Design the cover that closes the foam blocks on one deck of our underwater cleaner and carries its valve box. Datum: deck top z = 0, x from mid-length, y inward from the front rail posts.

- The deck spans x ±655, y -30 to 625. The 19 mm posts stand at y = 0 and x = ±635. A hinge plate stands in each rear corner, within x = ±431 to ±559 and y = 550 to 622.
- A 400 mm plastic pipe, up to 5 mm out of round, passes through. Its axis crosses (0, 184, 251) and leans 30° toward -y going up.
- The valve box, 270 x 280 mm and about 15 kg, sits at (433, 300, 149), tilted 13.5° down toward +x. Its four 12 mm bosses stand 250 x 260 mm apart.
- Hoses pass vertically at (232, 430), 32 mm, and (400, 455), 28 mm.
- Pipe straps screw on at x = ±240, y = 114, z = 147, on a face at 58° to the deck.

It works in sea water to 15 m. We need 6 a year, and 6 to the opposite hand.

The cover is large, hollow and needed in small numbers, so I form it from 6 mm ABS sheet that draws down to about 4.3 mm, then rout, drill and paint it. Sealed, it would have to resist 1.5 bar; it floods instead, and an 8 mm hole in the crown lets the air out.

The roof falls at 13.5° to both ends, which gives the box its seat. Front and back lean at 58°, ends at 80° and the cut rear corners at 74°, so they release from the mould. The form is symmetric end to end, so one mould serves both hands and only the trimming differs.

The foot is 1,216 x 588 mm and starts at y = 22, 12 mm behind the posts. The crown is 219 mm high. The pipe's opening is 406 mm, 3 mm clear all round for its poor roundness. Boss holes are 12.4 mm, strap pilots 3.8 mm. Each front shoulder has a hollow of 52 mm radius.

CAD program (CadQuery, mm):

```python
"""Top float."""

from math import cos, radians, sin, tan
import cadquery as cq

DECK_TOP = 270
INSERT_PLAY = 0.2
SKIN, FLOAT_END, FLOAT_FRONT, FLOAT_BACK, FLOAT_H = 4.3, 608, 22, 610, 219  # the skin is 6 mm sheet, drawn down
BOND = 0.1  # glue line
VENT_D, VENT_Y = 8, 455  # in the crown; round its cores the float floods and drains by the hose ways and the deck's opening for the duct, as sealant fills the gap between duct and skin
SIDE_SLOPE, END_SLOPE, QUARTER_SLOPE, ROOF_SLOPE, ROOF_APEX = 58, 80, 74, 13.5, 253
QUARTER = ((FLOAT_END, 490), (230, FLOAT_BACK))  # the cut rear corners
NOSE_R, QUARTER_R, RIDGE_R, ROOF_R = 105, 60, 30, 400
SCOOP, SCOOP_R, SCOOP_BLEND = (415, 75, 125), 52, 14
DUCT_Y = 184
DUCT_Z = 521
DUCT_TILT = 30
DUCT_D = 400
DUCT_L = 360
DUCT_GAP = 3
BOX_X = 433
BOX_Y = 300
BOX_L = 270
BOX_W = 280
BOX_CORNER = 10
BOSS_D = 12
STRAP_X = 240
STRAP_H = 132
STRAP_FOOT = 28
BRUSH_HOSE_HOLE = (232, 430)
LIFT_HOSE_HOLE = (400, 455)
HOSE_WAYS = {32: BRUSH_HOSE_HOLE, 28: LIFT_HOSE_HOLE}  # by diameter, through float and deck; a hose's nut passes beside the other hose
FLOAT_HOLES = {**HOSE_WAYS, VENT_D: (0, VENT_Y)}
PILOT_D = 3.8
DUCT_SEAT = DUCT_D + 2 * DUCT_GAP


def tilted(origin, angle):
    """A plane that leans towards the front by an angle."""
    return cq.Plane(origin, xDir=(1, 0, 0), normal=(0, -sin(radians(angle)), cos(radians(angle))))


DUCT = tilted((0, DUCT_Y, DUCT_Z - DECK_TOP), DUCT_TILT)
ROOF = cq.Plane(
    (BOX_X, BOX_Y, ROOF_APEX - BOX_X * tan(radians(ROOF_SLOPE))),
    xDir=(cos(radians(ROOF_SLOPE)), 0, -sin(radians(ROOF_SLOPE))),
    normal=(sin(radians(ROOF_SLOPE)), 0, cos(radians(ROOF_SLOPE))),
)
SLOPE = tilted((0, FLOAT_FRONT, 0), SIDE_SLOPE)  # the float's front face; y runs up it
STRAP_HEEL = STRAP_H / sin(radians(SIDE_SLOPE))
STRAP_SEATS = [(s * STRAP_X, STRAP_HEEL + STRAP_FOOT - 10) for s in (1, -1)]


def beyond(plane):
    """All that lies on the outer side of a plane."""
    return cq.Workplane(plane).rect(4000, 4000).extrude(2000)


def border(faces):
    """The edges round a patch of faces."""
    edges = [e for f in faces for e in f.Edges()]
    return [e for e in edges if sum(e.isSame(other) for other in edges) == 1]


def float_form(inset):
    """The top float as a solid, inset from its outer skin; it reaches below the deck, for trimming."""
    def wall(foot, outward, slope):
        normal = cq.Vector(*outward, 0).normalized() * sin(radians(slope)) + cq.Vector(0, 0, cos(radians(slope)))
        return cq.Plane(cq.Vector(*foot, 0) - normal * inset, normal=normal)

    def upright(e):
        box = e.BoundingBox()
        return box.zmin < -19 and box.zmax > 0

    fall, span = tan(radians(ROOF_SLOPE)), FLOAT_END + 90
    (x0, y0), (x1, y1) = QUARTER
    apex, top = ROOF_APEX - inset / cos(radians(ROOF_SLOPE)), FLOAT_H - inset
    crown = (apex - top) / fall
    form = (
        cq.Workplane("XZ", origin=(0, -30, 0))
        .polyline([(-span, -20), (span, -20), (span, apex - span * fall), (crown, top), (-crown, top), (-span, apex - span * fall)])
        .close()
        .extrude(-(FLOAT_BACK + 90))
        .edges("|Y").edges(">Z").fillet(ROOF_R - inset)
    )
    for s in (1, -1):
        form = (
            form
            .cut(beyond(wall((0, FLOAT_BACK if s > 0 else FLOAT_FRONT), (0, s), SIDE_SLOPE)))
            .cut(beyond(wall((s * FLOAT_END, 0), (s, 0), END_SLOPE)))
            .cut(beyond(wall((s * x0, y0), (s * (y1 - y0), x0 - x1), QUARTER_SLOPE)))
        )
    form = form.edges().filter(lambda e: upright(e) and e.Center().y < BOX_Y).fillet(NOSE_R - inset)
    form = form.edges().filter(lambda e: upright(e) and e.Center().y > BOX_Y).fillet(QUARTER_R - inset)
    roof = [f for f in form.faces().vals() if f.normalAt().z > 0.9]
    form = form.newObject(border(roof)).fillet(RIDGE_R - inset)

    r = SCOOP_R + inset
    x, y, z = SCOOP
    for s in (1, -1):
        scoop = cq.Plane((s * x, y, z), xDir=(0, -1, 0), normal=(0, 0, 1))
        form = form.cut(cq.Workplane(scoop).sphere(r))
        form = form.cut(cq.Workplane(scoop).cylinder(FLOAT_H / 2, r, centered=(True, True, False)))
    reach = r + 2
    rims = []
    for s in (1, -1):
        around = cq.selectors.BoxSelector(
            (s * x - reach, y - reach, z - reach), (s * x + reach, y + reach, FLOAT_H + 10), boundingbox=True
        )
        rims += border(form.faces(around).vals())
    return form.newObject(rims).fillet(SCOOP_BLEND - inset)


def make_top_float():
    skin = (
        float_form(0)
        .cut(beyond(cq.Plane((0, 0, BOND), xDir=(1, 0, 0), normal=(0, 0, -1))))
        .cut(float_form(SKIN))
        .cut(cq.Workplane(DUCT).workplane(offset=20).circle(DUCT_SEAT / 2).extrude(-(2 * DUCT_L + 20)))
    )
    for d, at in FLOAT_HOLES.items():
        skin = skin.cut(cq.Workplane("XY", origin=(*at, FLOAT_H)).circle(d / 2).extrude(-(FLOAT_H - BOND)))
    box_holes = (
        cq.Workplane(ROOF)
        .workplane(offset=1)
        .rarray(BOX_L - 2 * BOX_CORNER, BOX_W - 2 * BOX_CORNER, 2, 2)
        .circle(BOSS_D / 2 + INSERT_PLAY)
        .extrude(-(SKIN + 2))
    )
    strap_holes = (
        cq.Workplane(SLOPE)
        .workplane(offset=1)
        .pushPoints(STRAP_SEATS)
        .circle(PILOT_D / 2)
        .extrude(-(SKIN + 2))
    )
    return skin.cut(box_holes).cut(strap_holes)


result = make_top_float()
```
